When a thermostatic shower valve has shut its hot seat, the wax element may go on growing. A spring-loaded piece in front of its pin has to give way, or the element is damaged.

Measured forward from the rest face:
- It rests against a circlip with a 12 mm opening. The 3 mm wax pin presses on its middle from behind.
- It slides in a 15 mm bore, 27.5 mm deep, which goes on as a 10 mm hole.
- A spring of 2.2 mm wire, 14.5 mm outside, stands on the bore's floor. It should give 141 N at a length of 25.5 mm and is solid at 17.6 mm.
- A fixed spindle tip lies ahead in the 10 mm hole: at 28 mm with the control at hot, at 31.5 mm at cold.
- The pin needs up to 1.2 mm of give at hot and 4.7 mm at cold. The spring must never go solid.

It works in warm water. Yearly need: 20,000.

This piece has two jobs: pass the spring's force to the pin, and stop before the spring is solid.

A disc 2 mm thick takes the pin on one side and the spring on the other. That thickness leaves the spring exactly 25.5 mm. At 14.8 mm in diameter the disc slides in the bore and can't pass the circlip.

From the disc a stem runs forward to 24 mm, where it can meet the spindle tip. That allows 4 mm of give at hot and 7.5 mm at cold, more than the pin needs at either end. At the full 7.5 mm the spring is still 18 mm long, 0.4 mm short of solid.

The stem is 9.5 mm thick. It enters the 10 mm hole freely, and it fills most of the spring's 10.1 mm inside, which keeps the coils straight. A chamfer on its end helps it into the hole.

The whole piece is turned from CW617N brass bar in one chucking.

The part in OpenSCAD (millimetres):

```openscad
// Piston.

$fn = 96;

PLAY = 0.2;  // on the diameter of pieces that are pushed together
BODY_L = 71;
CLIP_BORE = 15;
CLIP_T = 1;
HEAD_FLOOR = 23.5;
BUSH_CLIP = 1.5;
BUSH_DEPTH = 49.5;
PISTON_T = 2;
PISTON_STEM_D = 9.5;  // the stem enters the 10 mm hole
OVERTRAVEL = 5;
PISTON_DEPTH = BUSH_DEPTH + BUSH_CLIP + CLIP_T;
WASHER_T = 0.5;
SPINDLE_DEPTH = BODY_L + HEAD_FLOOR - WASHER_T;
SPINDLE_TIP = -13;
HEAD_CHAMFER = 0.2;
STEM_CHAMFER = 1;

end = SPINDLE_DEPTH + SPINDLE_TIP - OVERTRAVEL - PISTON_DEPTH;

module piston() {
    head_r = (CLIP_BORE - PLAY) / 2;
    stem_r = PISTON_STEM_D / 2;

    rotate_extrude()
        polygon([
            [0, 0],
            [head_r - HEAD_CHAMFER, 0],
            [head_r, HEAD_CHAMFER],
            [head_r, PISTON_T],
            [stem_r, PISTON_T],
            [stem_r, end - STEM_CHAMFER],
            [stem_r - STEM_CHAMFER, end],
            [0, end]
        ]);
}

piston();
```
